Each front wheel of a warehouse robot needs something to hold it at its distance from the steering block. A fixed 20 mm shaft runs through the block. The block's side face is 30 mm from the middle, and the inner face of the wheel's first bearing must stand at 102.5 mm.

The bearing is a 6004. Its inner ring's face runs from 20 to 27 mm in diameter, and nothing may touch the seal outside that. An M8 screw in the shaft's end clamps the bearings' inner rings, and with them this part, against the block with up to 15 kN. The part stands still and the wheel's load stays in the shaft.

Dry floor with some dust. Two per robot, 300 a year.

The part is a strut in compression, so a plain tube does it: 25 mm outside, 21 mm inside, 72.5 mm long, which is 102.5 less 30.

The 25 mm outside diameter stays within the inner ring's 27 mm, clear of the seal. The bore has 1 mm of play on the shaft, so the sleeve slips on by hand and needs no machining inside. The wall's section is π/4 × (25² − 21²) = 145 mm². At 15 kN that is 104 MPa, less than half the yield of S235.

Sawing from stock tube is the only step that gives it form. The saw must cut square and to length, because both ends are clamping faces. Zinc plating keeps it from rusting on the shaft.

The model, in FreeCAD:

```python
"""Axle sleeve, along z. Its end at z = 0 stands on the block's side face, 30 from the block's middle."""

import FreeCAD as App
import Part
from FreeCAD import Vector

BLOCK_W = 60
FRONT_X = 120
HUB_W = 35

outside = 25
bore = 21
length = FRONT_X - HUB_W / 2 - BLOCK_W / 2

result = Part.makeCylinder(outside / 2, length).cut(Part.makeCylinder(bore / 2, length))
Part.show(result)
```
